This part joins a suction cup to the stem that carries it, and lets the cup tilt to the sheet. Heights are from the tilt centre.

- Below: a spherical seat of 28 mm diameter, open at the bottom within 16 mm.
- Around it: a one-piece ring up to height 18.5 mm. Its mouth has a radius of 10.2 mm at height 9.6 and 12.1 mm at the top.
- Above: a loose washer, 31 mm across, 3 mm thick, with a 12.5 mm bore. This part must clamp it against the stem's foot.
- The stem has an M12 thread, 22 mm deep.
- Tilt: 12° every way, with the washer clear of the ring.
- Pull: 490 N in use, 981 N at proof load. Push: 130 N.
- It is tightened before the cup goes on, from the cup's side.
- Dusty workshop; 900 a year.

The ball is 27.9 mm across, 0.1 mm under its seat. The neck is 16 mm thick, so at 12° it lies along the ring's mouth and ends the tilt there.

The neck's shoulder stands 22.5 mm above the centre. At full tilt the washer's edge drops to 22.5 cos 12° − 15.5 sin 12° = 18.8 mm, which clears the ring by 0.3 mm if the washer sits central. One millimetre less neck would touch.

A plain land on the shoulder, 12 mm in diameter and 2 mm long, centres the washer. With only the 9.4 mm relief inside its 12.5 mm bore, the washer could be clamped 1.55 mm aside. Its edge would then drop to 22.5 cos 12° − 17.05 sin 12° = 18.46 mm and strike the ring, 0.04 mm too low. On the land it can shift only 0.25 mm, so its edge stays at 22.5 cos 12° − 15.75 sin 12° = 18.73 mm and clears the ring by 0.2 mm. The land ends 1 mm below the washer's top, so the stem's foot still clamps the washer.

Above the land, a 9.4 mm relief 4 mm long leads into the stem, and 15 mm of M12 thread follows. The relief is the weakest section: 981 N / 69 mm² = 14 MPa.

The ball is cut flat 12 mm below its centre, where an 8 mm hexagon socket takes the key. I choose C45 for the wear on ball and socket. It is turned in two chuckings, thread and loaded half of the ball together, then broached and zinc-plated.

The model, in OpenSCAD:

```openscad
// Ball stud. Its origin is the ball's centre.

$fn = 96;
eps = 0.01;

DRILL_POINT = 118;
BALL_D = 28;
BALL_PLAY = 0.1;
BALL_Z = 22.5;
BALL_CUT = 12;
NECK_D = 16;
NECK_TOP = 45;
SHANK = 12;
SHANK_L = 21;
SHANK_RELIEF = 9.4;
SHANK_RELIEF_L = 4;
SHANK_TIP = 1.3;
SHANK_LAND_L = 2;  // shorter than the washer is thick, so the stem still clamps it
KEY_AF = 8;
KEY_DEEP = 8;
KEY_DRILL_DEEP = 10;

shoulder = NECK_TOP - BALL_Z;

// What a twist drill takes out, down from z = 0.
module blind_hole(d, deep) {
    rotate_extrude()
        polygon([
            [0, eps],
            [0, -deep - d / 2 / tan(DRILL_POINT / 2)],
            [d / 2, -deep],
            [d / 2, eps]
        ]);
}

module hexagon(af, high) {
    cylinder(r = af / 2 / cos(30), h = high, $fn = 6);
}

module ball() {
    r = (BALL_D - BALL_PLAY) / 2;
    rotate_extrude()
        intersection() {
            circle(r);
            translate([0, -BALL_CUT]) square([r + 1, BALL_CUT + r + 1]);
        }
}

module stem() {
    relief = shoulder + SHANK_LAND_L;
    top = shoulder + SHANK_L;
    rotate_extrude()
        polygon([
            [0, 0],
            [NECK_D / 2, 0],
            [NECK_D / 2, shoulder],
            [SHANK / 2, shoulder],  // plain, centres the washer
            [SHANK / 2, relief],
            [SHANK_RELIEF / 2, relief],
            [SHANK_RELIEF / 2, relief + SHANK_RELIEF_L],
            [SHANK / 2, relief + SHANK_RELIEF_L],
            [SHANK / 2, top - SHANK_TIP],
            [SHANK / 2 - SHANK_TIP, top],
            [0, top]
        ]);
}

difference() {
    union() {
        ball();
        stem();
    }
    // turned half a facet, so that no corner of the bore touches the key's flats
    translate([0, 0, -BALL_CUT])
        rotate([180, 0, 180 / $fn])
            blind_hole(KEY_AF, KEY_DRILL_DEEP);
    translate([0, 0, -BALL_CUT - eps])
        hexagon(KEY_AF, KEY_DEEP + eps);
}
```
